- Crank of an orbital shaker. Three alike carry one rigid plate round a circle of 5 ± 0.01 mm radius, at up to 500 rpm.
- Datum: crank axis, z=0 at the top of the upper main bearing (mm).
- Main bearings: two 6000 (bore 10), z 0 to -8 and -18 to -26. Below them a pair of disc springs, 10.2 bore, must be held at 1.5 height (240 N).
- Plate bearing: 608 (bore 8, width 7), z 27 to 34, 5 off the axis toward -y. Its cup, with a 19 opening, circles above z=24.5.
- One crank carries a belt pulley, another a thin slotted disc. Both have a bore of about 14, a top face at z=16 and screw holes at (±11,5). The pulley must fit in one position only.
- Load: 101 N on one pin, turning with the crank; 0.55 N m torque.
- 4,500 a year.

Since the three cranks share a rigid plate, unequal throws would jam it.  I turn the shaft from C45 bar, mill the eccentric pin and grind the bearing seats, to hold 5 ± 0.01 mm.

With all 101 N on one pin, the 10 mm journal sees 101 x 34.5 / 98 = 36 MPa at the upper bearing, which is low.

- **Seats:** the load turns with the shaft, so the inner rings may slide on. Journal and pin are 0.008 mm under size.
- **Journal end:** it stops 1.5 mm below the lower bearing. A washer screwed against it sets the springs' height.
- **Pin end:** 0.3 mm short of the bearing's face, so its washer clamps the ring.
- **Collar:** 32 mm across, which leaves 1.9 mm outside the two M4 threads. These lie 5 mm off centre, so a pulley can't go on half a turn out.
- **Shoulder:** 4 mm high, which keeps the collar 1.5 mm below the cup.

The part in CadQuery (millimetres):

```python
"""Eccentric."""

from math import radians, tan
import cadquery as cq

THROW = 5
MAIN_BEARING, PIN_BEARING = (10, 26, 8), (8, 22, 7)  # 6000 and 608: bore, outside, width
WELL_TOP = 44
SPACER_H = 10
WELL_FLOOR = WELL_TOP - 2 * MAIN_BEARING[2] - SPACER_H
SEAT_D, SEAT_H, COLLAR_D, COLLAR_H, SHOULDER_D, SHOULDER_H = 14, 16, 32, 7, 11, 4
SLIDING = 0.008
JOURNAL_D, PIN_D = MAIN_BEARING[0] - SLIDING, PIN_BEARING[0] - SLIDING
SLIP, LEAD_IN, TAP_DEPTH, DRILL_DEPTH = 0.03, 0.4, 9.5, 12
SPRING_H = 1.5
SHORT = 0.3  # the pin ends inside its bearing, so that the washer clamps the ring
JOURNAL_L, PIN_L = WELL_TOP - WELL_FLOOR + SPRING_H, PIN_BEARING[2] - SHORT
COLLAR_SCREWS = [(-11, 5), (11, 5)]  # off centre, so that the pulley fits in one position only


def rod(diameter, low, high, at=((0, 0),)):
    return (
        cq.Workplane("XY", origin=(0, 0, low))
        .pushPoints(at)
        .circle(diameter / 2)
        .extrude(high - low)
    )


def tapped(size=4, pitch=0.7, thread=TAP_DEPTH, depth=DRILL_DEPTH):
    """Blind tapped hole that goes down from the origin."""
    core = (size - pitch) / 2
    return (
        cq.Workplane("XZ")
        .polyline([(0, 0), (0, -depth), (core, core * tan(radians(20)) - depth), (core, -thread), (size / 2, -thread), (size / 2, 0)])
        .close()
        .revolve(360, (0, 0, 0), (0, 1, 0))
    )


collar = SEAT_H + COLLAR_H
pin_top, journal = collar + SHOULDER_H + PIN_L, -JOURNAL_L
shaft = (
    rod(JOURNAL_D, journal, 0)
    .union(rod(SEAT_D - SLIP, 0, SEAT_H))
    .union(rod(COLLAR_D, SEAT_H, collar))
    .union(rod(SHOULDER_D, collar, collar + SHOULDER_H, [(0, -THROW)]))
    .union(rod(PIN_D, collar, pin_top, [(0, -THROW)]))
    .faces("<Z or >Z")
    .edges()
    .chamfer(LEAD_IN)
    .cut(rod(4, SEAT_H, collar, COLLAR_SCREWS))
    .cut(tapped().translate((0, -THROW, pin_top)))
    .cut(tapped().rotate((0, 0, 0), (1, 0, 0), 180).translate((0, 0, journal)))
)

result = shaft
```
